This is the pulling member of a case latch: it hooks over a lip on the lid and is drawn down by a crank. Take y upward from the lid joint and z forward from the rear face of the disc that carries the crank pin.

The crank pin, 4 mm thick, circles at 3 mm about y = -4. Shut, it rests 8 degrees past its lowest point; it turns 196 degrees to open. You slide between side walls 21 mm apart, with 1.6 mm of depth behind z = 0. The lip is 2 mm thick and 13 mm wide, its middle at z = -2.8 and its upper edge at y = 11.5; behind it 3.2 mm are free. On opening, the whole carrier drops 1.6 mm, and you must still clear the lip. A 1.8 mm wire crosses at y = -17, z = -2.

The pull is up to 80 N. Two per case, 20,000 a year.

A strip that slides, hooks and is driven by a pin can be a single stamping: 1.2 mm DC01, 20 mm wide, folded over at the top in a progressive tool and chromed.

The fold has an inside radius of 1.5 mm, wider than half the lip, so it seats on both of the lip's edges and centres itself. Its end comes down 2.6 mm past the lip's top. The crank lifts 5.9 mm, the carrier drops 1.6 mm, and 1.7 mm is left for clearing.

The pin works in a cross slot 10.6 x 4.2 mm, centred on the strip and long enough for its 3 mm swing to the side. Beside the slot 9.4 mm of strip remains, which 80 N loads to 7 MPa. The fold sees more: 80 N x 2.1 mm on a 20 x 1.2 mm section is about 35 MPa, still low for this steel. The tail stops at y = -14.5, short of the wire, and its corners are rounded to 2 mm.

CAD program (CadQuery, mm):

```python
"""Hook slide."""

from math import cos, radians, sqrt
import cadquery as cq

FIT = 0.1
PLAY = 0.2
HUB_Y = -4
CRANK = 3
CRANK_D = 4
PAST_CENTRE = 8
CRANK_Y = HUB_Y - CRANK * cos(radians(PAST_CENTRE))
SLIDE_T = 1.2
SLIDE_W, SLIDE_TAIL, SLIDE_Z, HOOK_R, HOOK_TIP = 20, -14.5, -FIT - SLIDE_T, 1.5, 1.5
KEEPER_T = 2
LIP_TOP = 11.5
HOOK_Y = LIP_TOP - sqrt(HOOK_R**2 - (KEEPER_T / 2)**2)
HOOK_Z = SLIDE_Z - HOOK_R

slide = (
    cq.Workplane("YZ")
    .moveTo(SLIDE_TAIL, SLIDE_Z + SLIDE_T)
    .lineTo(HOOK_Y, SLIDE_Z + SLIDE_T)
    .threePointArc((HOOK_Y + HOOK_R + SLIDE_T, HOOK_Z), (HOOK_Y, HOOK_Z - HOOK_R - SLIDE_T))
    .lineTo(HOOK_Y - HOOK_TIP, HOOK_Z - HOOK_R - SLIDE_T)
    .lineTo(HOOK_Y - HOOK_TIP, HOOK_Z - HOOK_R)
    .lineTo(HOOK_Y, HOOK_Z - HOOK_R)
    .threePointArc((HOOK_Y + HOOK_R, HOOK_Z), (HOOK_Y, SLIDE_Z))
    .lineTo(SLIDE_TAIL, SLIDE_Z)
    .close()
    .extrude(SLIDE_W / 2, both=True)
    .edges("|Z").edges("<Y").fillet(2)
)

crank_slot = (
    cq.Workplane("XY")
    .center(0, CRANK_Y)
    .slot2D(2 * (CRANK + PLAY) + CRANK_D + 2 * FIT, CRANK_D + 2 * FIT)
    .extrude(SLIDE_Z)
)

result = slide.cut(crank_slot)
```
